Closes the back of an aluminium case that holds a 3 W computer and, just inside this end, a space for leads.

1. The case end is 108 mm wide and 39 mm high, with 2 mm radii at the top corners. Its side walls are 2 mm thick and its roof 1.7 mm.
2. It has M2.5 threads at 49.5 mm either side of the middle, 3.8 and 35.2 mm above the underside.
3. Air enters through an opening in the case floor, 66 mm wide and centred, next to this end. A circuit board lies over the opening, its top 10.5 mm above the underside, and reaches to within 0.25 mm of this end. Air passes it only through a notch in its rear edge, 20 mm wide and 17.75 mm deep, centred 16 mm to the right of the middle as seen from behind. Warm air must be able to leave.
4. A dropped M3 screw must not get in.
5. Nothing may stand out behind, where the robot backs up to walls.
6. The end is opened for every repair.

Removable and flush behind means a flat plate with countersunk screws. It is laser cut from 5052 to the case's outline, then drilled and countersunk in a jig.

The countersinks are 5.6 mm across over 2.9 mm holes, so they go 1.35 mm deep. In 2 mm sheet that leaves a 0.65 mm land under each head; 1.5 mm sheet would leave only 0.15 mm.

Warm air collects under the roof, so the vents sit high, from 20 to 32 mm above the underside. There are nine slots of 2 x 12 mm, about 216 mm² in all. At 2 mm wide they stop an M3 screw. The row is 50 mm wide and stays within the 66 mm floor opening, but the board covers most of that opening, so air cannot rise straight to every slot. It comes up through the board's notch, 20 x 17.75 mm or about 355 mm², less about 50 mm² for a lead and its plug, and spreads sideways above the board. That leaves about 305 mm², still more than the slots have. The bars between slots are 4 mm wide.

CAD program (FreeCAD, mm):

```python
"""Computer rear panel."""

import FreeCAD as App
import Part
from FreeCAD import Vector

M25_CLEAR = 2.9
BOX_W = 108
BOX_H = 39
PANEL_T, CASE_R = 2, 2
SCREW_Y = 49.5
SCREW_Z = 3.8
PANEL_SCREWS = [(y, z) for y in (-SCREW_Y, SCREW_Y) for z in (SCREW_Z, BOX_H - SCREW_Z)]
SINK_D = 5.6
VENT, VENT_COUNT, VENT_PITCH, VENT_Z = (2, 12), 9, 6, 26  # high in the space for leads
CARD_SLOT_R = 0.5


def edges_through(shape):
    """The straight edges that run through the panel's thickness (x)."""
    return [e for e in shape.Edges if e.BoundBox.XLength > PANEL_T / 2]


def panel_outline(slots=()):
    """An end panel across (y) and up (z), without its screw holes."""
    plate = Part.makeBox(PANEL_T, BOX_W, BOX_H, Vector(0, -BOX_W / 2, 0))
    plate = plate.makeFillet(CASE_R, [e for e in edges_through(plate) if e.CenterOfMass.z > BOX_H / 2])
    for y, z, width, height in slots:
        slot = Part.makeBox(PANEL_T, width, height, Vector(0, y - width / 2, z - height / 2))
        plate = plate.cut(slot.makeFillet(CARD_SLOT_R, edges_through(slot)))
    return plate


plate = panel_outline([((k - VENT_COUNT // 2) * VENT_PITCH, VENT_Z, *VENT) for k in range(VENT_COUNT)])

for y, z in PANEL_SCREWS:
    hole = Part.makeCylinder(M25_CLEAR / 2, PANEL_T, Vector(0, y, z), Vector(1, 0, 0))
    # a 90 degree countersink is as deep as its radius
    sink = Part.makeCone(0, SINK_D / 2, SINK_D / 2, Vector(PANEL_T - SINK_D / 2, y, z), Vector(1, 0, 0))
    plate = plate.cut(hole).cut(sink)

result = plate
Part.show(result)
```
